- Carries the electronics of a spraying drone over an opening in its top frame plate, and lifts off to free the circuit board below.
- Datum: the centre of the four M4 threads in the frame plate, at (±88, ±30) mm.
- Opening: x from −78 to 78 between y −78 and 60, and wider beyond that.
- On top, stuck with damping tape: flight controller 46 x 74 mm, 87 g, at the centre; power module 36 x 52 mm, 41 g, at x −52; radio 36 x 56 mm, 25 g, at x 52.
- The controller holds inertial sensors, which vibration disturbs. The rotors shake the frame at 46 Hz in hover and up to 65 Hz, so no resonance may lie near or below that.
- Dry, inside the body. One per craft, 150 a year.

Stiffness rules here, as the modules weigh only 153 g. A flat 1.2 mm sheet, 74 mm wide, has I = 11 mm⁴. With 0.21 kg in all on a span of 176 mm, (π/2)√(EI / mL³) gives about 40 Hz, and the rotors would pass through that on every start.

Thicker sheet costs mass, so I bend both long edges down instead. Flanges that reach 9 mm under the sheet raise I to about 610 mm⁴ and the frequency toward 300 Hz. They are 150 mm long, which leaves 3 mm at each end inside the 156 mm opening, and the flat ends rest on the frame plate beyond it.

Laser cutting and two bends make the part without a special tool, and 5052 takes the tight bends without cracking. The deck is 194 mm long with 4.5 mm screw holes, so four screws uncover the board with all the modules in place.

CAD program (build123d, mm):

```python
"""Avionics plate. The datum, the centre of its four screws, lies at x = 0, y = -40 here, and the sheet's underside on z = 0.
Its flanges, which reach down into the opening, keep its first mode far above the rotors' speed."""

from build123d import *

CLEARANCE = {3: 3.4, 4: 4.5, 5: 5.5, 6: 6.6}
PLATE_T = 1.2
PLATE_CORNER = 8
HATCH_SIZE, HATCH_SCREW, HATCH_FLANGE = (194, 74), (88, 30), (150, 9)
BOARD_Y = -40
SHEET_T = 1.5
HATCH_SCREWS = [(x * HATCH_SCREW[0], BOARD_Y + y * HATCH_SCREW[1]) for x in (-1, 1) for y in (-1, 1)]


def bent(points, plane, thickness=SHEET_T):
    """The section of a strip whose middle line runs through the points, bent to a radius of its thickness."""
    with BuildSketch(plane) as section:
        with BuildLine():
            FilletPolyline(*points, radius=1.5 * thickness)
        trace(line_width=thickness)
    return section.sketch


def avionics_deck():
    with BuildSketch() as deck:
        with Locations((0, BOARD_Y)):
            RectangleRounded(*HATCH_SIZE, PLATE_CORNER)
        with Locations(*HATCH_SCREWS):
            Circle(CLEARANCE[4] / 2, mode=Mode.SUBTRACT)
    return deck.sketch


(length, depth), mid, side = HATCH_FLANGE, PLATE_T / 2, HATCH_SIZE[1] / 2 + 1.5 * PLATE_T
with BuildPart() as plate:
    extrude(avionics_deck(), amount=PLATE_T)
    extrude(bent([(BOARD_Y - side, -depth), (BOARD_Y - side, mid), (BOARD_Y + side, mid), (BOARD_Y + side, -depth)], Plane.YZ, PLATE_T), amount=length / 2, both=True)

result = plate.part
```
